Insulation for the back of a capillary oven's aluminium rear plate. Datum: the centre of the plate's heat block; (x right, z up), seen from the front.

- Cover the plate, whose corners are (−86, −265), (0, −274), (20, −281), (94, −281), (94, 109), (−126, 109), (−126, −17), (−86, −82), rounded in this order to 4, 4, 4, 30, 30, 20, 4 and 4 mm.
- A wall stands 33 mm behind the plate; cables run between.
- Clear the heat block, 50.8 mm square, and clamp screws at x ±35.75, z ±25.
- Clear sensors and an earth lug within x −36 to 30, z −67 to −43.
- Keep four M4 screws within reach: (84, −207), (84, 33), (−10, 100), (−74, −127).
- Pass cables in 13 mm bushings at (62, −195) and (−82, 18).
- A 6 mm drain hose at (42, −272.5) is pushed through the insulation at assembly.
- The oven runs at 20 to 60 °C, the room at 18 to 30 °C.
- 400 per year.

The plate is warm or cold over its whole area, so the foam has the same outline and is glued to it. Sheet foam needs only cutting.

Of the 33 mm behind the plate, 20 mm goes to foam and 13 mm stays free for cables. With about 0.061 m² covered, foam of 0.035 W/(m K) and 60 °C against 18 °C, the loss is 0.035 × 0.061 × 42 / 0.02 = 4.5 W.

One window, 97 × 112 mm, takes the heat block, clamp screws, sensors and earth lug together. Separate holes would leave narrow strips of foam between them. The window clears the lug by 7 mm below and the clamp screws by at least 7 mm at the sides.

The four plate screws get 28 mm cut-outs, wide enough for a driver beside the foam. They lie so near the edge that the cut-outs open through it. Two 20 mm holes clear the cable bushings. The lower one alone would leave only 1 mm of foam to the screw cut-out beside it, and this strip would tear, so a slot 20 mm wide joins the two.

A soft hose buckles against uncut foam, or plugs its bore with it, so the drain hose gets a notch 10 mm wide, its round end centred on (42, −272.5). This leaves 2 mm round the hose, for foam that is glued on a little out of place. A closed hole of that size would leave a strip of only 3.5 mm below it, so the notch opens through the lower edge.

The model, in CadQuery:

```python
"""Oven insulation, in the machine's coordinates: x right, y back, z up.

The brief's datum, the heat block's centre, lies at PELTIER (x, z); the plate's back is at y = SPREADER_BACK.
"""

import cadquery as cq

GAUGE = 3.04  # stock thickness
SPREADER_Y = 54
SPREADER_BACK = SPREADER_Y + GAUGE
SPREADER = [(84, 362, 4), (170, 353, 4), (190, 346, 4), (264, 346, 30), (264, 736, 30), (44, 736, 20), (44, 610, 4), (84, 545, 4)]
PELTIER = (170, 627)
SEATS = [(254, 420), (254, 660), (160, 727), (96, 500)]
BLOWER_LEADS = [(232, 432), (88, 645)]
DRAIN_X, DRAIN_Z = 212, 354.5
THICKNESS = 20

back = cq.Workplane("XZ", origin=(0, SPREADER_BACK, 0))

foam = back.polyline([(x, z) for x, z, _ in SPREADER]).close().extrude(-THICKNESS)
for x, z, radius in SPREADER:
    corner = cq.selectors.NearestToPointSelector((x, SPREADER_BACK + THICKNESS / 2, z))
    foam = foam.edges(corner).fillet(radius)

window = (
    cq.Workplane("XY")
    .box(45 + 52, THICKNESS, 665 - 553, centered=False)
    .edges("|Y")
    .fillet(4)
    .translate((PELTIER[0] - 45, SPREADER_BACK, 553))
)
screw_holes = back.pushPoints(SEATS).circle(28 / 2).extrude(-THICKNESS)
lead_hole = back.pushPoints(BLOWER_LEADS[1:]).circle(20 / 2).extrude(-THICKNESS)

# The lower lead's hole runs on into the screw hole beside it; 1 mm of foam between them would tear
(x0, z0), (x1, z1) = BLOWER_LEADS[0], SEATS[0]
run = cq.Vector(x1 - x0, 0, z1 - z0)
middle = ((x0 + x1) / 2, SPREADER_BACK, (z0 + z1) / 2)
lead_slot = cq.Workplane(cq.Plane(middle, run, (0, -1, 0))).slot2D(run.Length + 20, 20).extrude(-THICKNESS)

# Round-ended about the drain hose, and open through the lower edge
drain_notch = back.center(DRAIN_X, DRAIN_Z - 5).slot2D(20, 10, 90).extrude(-THICKNESS)

result = foam.cut(window).cut(screw_holes).cut(lead_hole).cut(lead_slot).cut(drain_notch)
```
